This piece carries fluid from a tapped port into a soft hose that leaves at 90° to the port's axis. Take the centre of the port's mouth as datum. The port is 1/4-28 UNF-2B, at least 6.5 mm deep but of varying depth, with a 90° countersink 6.6 to 7.2 mm across. The hose has a 4.76 mm bore, a 1.6 mm wall and 60 Shore A; its outside must stay within 16 mm of the port's face. Obstacles start 20 mm from the port's axis, and the piece must turn in past them.

It sees 7 bar, water, detergent and 70% ethanol, 4 to 55 °C, and gamma. Water at 1 l/min may lose 0.1 bar. The hose is pushed on by hand and may be dragged off at 50 N. Spanners are 5/16 inch or 8 mm. We need 200,000 a year, cheap enough to throw away.

Two legs meet at a right angle in one injection moulding of PEEK, which stands the fluids and gamma. Medical polypropylene is cheaper, but too weak for a drag on the hose, as worked out below.

Since port depth varies, the seal is at the mouth: a 100° taper from 6.35 to 7.7 mm wedges on any rim from 6.6 to 7.2 mm. Above it, a hex of 7.85 mm across flats fits both spanners.

The 4.6 mm nose enters the hose freely, the 6.4 mm crest stretches it by a third, and a square step behind the crest holds it up to about 1 bar. At 7 bar so soft a hose swells off the crest, so it must be clamped just behind it. We ask the hose line's designer for a clamp at most 4 mm wide that closes to 8 mm; the hose measures about 8.4 mm over the shank, which is 4.8 mm long and leaves room for it. A collar stops it after 12.4 mm. The tip reaches 16.7 mm from the port's axis, inside the 20 mm allowed.

The bore is 3.1 mm at its narrowest, for a loss of about 0.05 bar, and opens at 0.5° per side so that two straight core pins can draw. Dragging the hose off bends the stud hard: 50 N at 9.6 mm puts about 40 MPa on the thread's root, and polypropylene yields at about 30 MPa. In polypropylene the elbow would miss this load: the stress is a third above yield. Holding the hex is no cure, for it lies 7 mm from the hose's axis and still leaves 350 N mm, or about 29 MPa, on the thread's root; only a hold at the corner, in line with the hose, spares the stud. The elbow is therefore moulded in PEEK, which yields at about 95 MPa, over twice the stress. It is dearer, but a piece takes only about 0.9 g, some 10 euro cents' worth. Being stiffer, it must be tightened harder to seal. Both the 50 N drag and the seal at 7 bar need testing.

CAD program (FreeCAD, mm):

```python
"""Elbow, moulded in PEEK. The origin is where the axes of the two legs cross; the stud points along +Y, the barb along -X.
The centre of the port's mouth lies on the Y axis at about Y = 9.3."""

import math
import FreeCAD as App
import Part
from FreeCAD import Vector

BODY_D = 6.2
HEEL_R = 3.4  # ball that rounds off the mitre
NECK_R = 0.5  # blend between neck and hex
NECK_L = 5.1
HEX_AF, HEX_L = 7.85, 3.9  # takes a 5/16 inch or 8 mm open spanner
THREAD_D = 6.35
STUD_L, STUD_CHAMFER = 5.3, 0.6
GATE_X = 4.0  # flat on the hex's outer corner, which keeps the gate's scar clear of the spanner
SEAT_Y = NECK_L + HEX_L
END_Y = SEAT_Y + STUD_L
SEAL_D, SEAL_ANGLE = 7.7, 100  # included angle
SEAL_L = (SEAL_D - THREAD_D) / 2 / math.tan(math.radians(SEAL_ANGLE / 2))
REACH = 16.7
NOSE_D, NOSE_L, NOSE_R = 4.6, 0.9, 0.4
CREST_D, CREST_LAND, BARB_L = 6.4, 0.25, 4.4
SHANK_D, SHANK_L = 5.4, 4.8  # room for a hose clamp up to 4 mm wide
FLARE_D, FLARE_L = 6.3, 3.2
COLLAR_D, COLLAR_T = 7.0, 0.5
STOP_R, COLLAR_R = 0.1, 0.3  # in front of the collar and behind it
HOSE_L = BARB_L + SHANK_L + FLARE_L
TIP_X = -REACH
CREST_X = TIP_X + BARB_L
COLLAR_X = TIP_X + HOSE_L
ROOT_X = COLLAR_X + COLLAR_T
BORE_D = 3.1  # at the corner, where it is narrowest
BORE_DRAFT = 0.5
ORIGIN = Vector(0, 0, 0)
X_AXIS, Y_AXIS = Vector(1, 0, 0), Vector(0, 1, 0)
MITRE = Vector(-1, -1, 0)  # normal of the mitre plane through the origin


def polyline(*points):
    return Part.makePolygon([Vector(x, y, 0) for x, y in points])


def mitred_leg(outline, ball_r, start_angle):
    """Turn an outline and its ball end about X, and keep the part behind the mitre."""
    start, middle, end = [
        Vector(ball_r * math.cos(a), ball_r * math.sin(a), 0) for a in (start_angle, start_angle / 2, 0)
    ]
    ball = Part.Arc(start, middle, end).toShape()
    leg = Part.Face(Part.Wire(outline.Edges + [ball])).revolve(ORIGIN, X_AXIS, 360)
    size = 20
    wedge = Part.Face(polyline((-size, size), (-size, -size), (size, -size), (-size, size)))
    wedge.translate(Vector(0, 0, -size / 2))
    return leg.common(wedge.extrude(Vector(0, 0, size)))


def bore(length):
    """One leg's passage along -X: a slight taper with a ball end, cut off at the mitre."""
    r = BORE_D / 2
    outline = polyline(
        (r, 0), (-length, 0), (-length, r + length * math.tan(math.radians(BORE_DRAFT))), (0, r)
    )
    return mitred_leg(outline, r, math.pi / 2)  # smooth outer turn


def circles(shape, center, radius):
    """The circular edges with this centre and radius."""
    return [
        e for e in shape.Edges
        if isinstance(e.Curve, Part.Circle)
        and e.Curve.Center.distanceToPoint(center) < 1e-4
        and abs(e.Curve.Radius - radius) < 1e-4
    ]


r = BODY_D / 2
heel = (math.sqrt(HEEL_R**2 - r**2), r)

# Neck and mitred corner with its rounded heel, cut back to the collar
neck = mitred_leg(polyline((HEEL_R, 0), (-NECK_L, 0), (-NECK_L, r), heel), HEEL_R, math.asin(r / HEEL_R))
elbow = neck.fuse(neck.mirror(ORIGIN, MITRE)).removeSplitter()
elbow = elbow.cut(Part.makeBox(10, 10, 10, Vector(ROOT_X - 10, -5, -5)))

# Nose, barb, shank, flare and collar
barb = Part.Face(polyline(
    (ROOT_X, 0), (ROOT_X, COLLAR_D / 2), (COLLAR_X, COLLAR_D / 2), (COLLAR_X, FLARE_D / 2),
    (COLLAR_X - FLARE_L, SHANK_D / 2), (CREST_X, SHANK_D / 2),
    (CREST_X, CREST_D / 2), (CREST_X - CREST_LAND, CREST_D / 2),
    (TIP_X + NOSE_L, NOSE_D / 2), (TIP_X, NOSE_D / 2), (TIP_X, 0),
    (ROOT_X, 0),
)).revolve(ORIGIN, X_AXIS, 360)
barb = barb.makeFillet(NOSE_R, circles(barb, Vector(TIP_X, 0, 0), NOSE_D / 2))
barb = barb.makeFillet(STOP_R, circles(barb, Vector(COLLAR_X, 0, 0), FLARE_D / 2))
elbow = elbow.fuse(barb).removeSplitter()
behind_collar = circles(elbow, Vector(ROOT_X, 0, 0), r)
elbow = elbow.makeFillet(COLLAR_R, behind_collar)  # backs the collar against the hose

# Hex, taper seal and threaded stud
corner_r = HEX_AF / math.sqrt(3)
corners = [
    Vector(corner_r * math.cos(math.radians(60 * i)), NECK_L, corner_r * math.sin(math.radians(60 * i)))
    for i in range(6)
]
hexagon = Part.Face(Part.makePolygon(corners + corners[:1])).extrude(Vector(0, HEX_L, 0))
hexagon = hexagon.cut(Part.makeBox(5, 10, 10, Vector(GATE_X, NECK_L - 1, -5)))
elbow = elbow.fuse(hexagon).removeSplitter()
elbow = elbow.makeFillet(NECK_R, circles(elbow, Vector(0, NECK_L, 0), r))
stud = Part.Face(polyline(
    (0, SEAT_Y), (SEAL_D / 2, SEAT_Y), (THREAD_D / 2, SEAT_Y + SEAL_L),
    (THREAD_D / 2, END_Y - STUD_CHAMFER), (THREAD_D / 2 - STUD_CHAMFER, END_Y), (0, END_Y),
    (0, SEAT_Y),
)).revolve(ORIGIN, Y_AXIS, 360)
elbow = elbow.fuse(stud).removeSplitter()

# The two bores meet on the mitre
elbow = elbow.cut(bore(REACH))
elbow = elbow.cut(bore(END_Y).mirror(ORIGIN, MITRE))

result = elbow
Part.show(result)
```
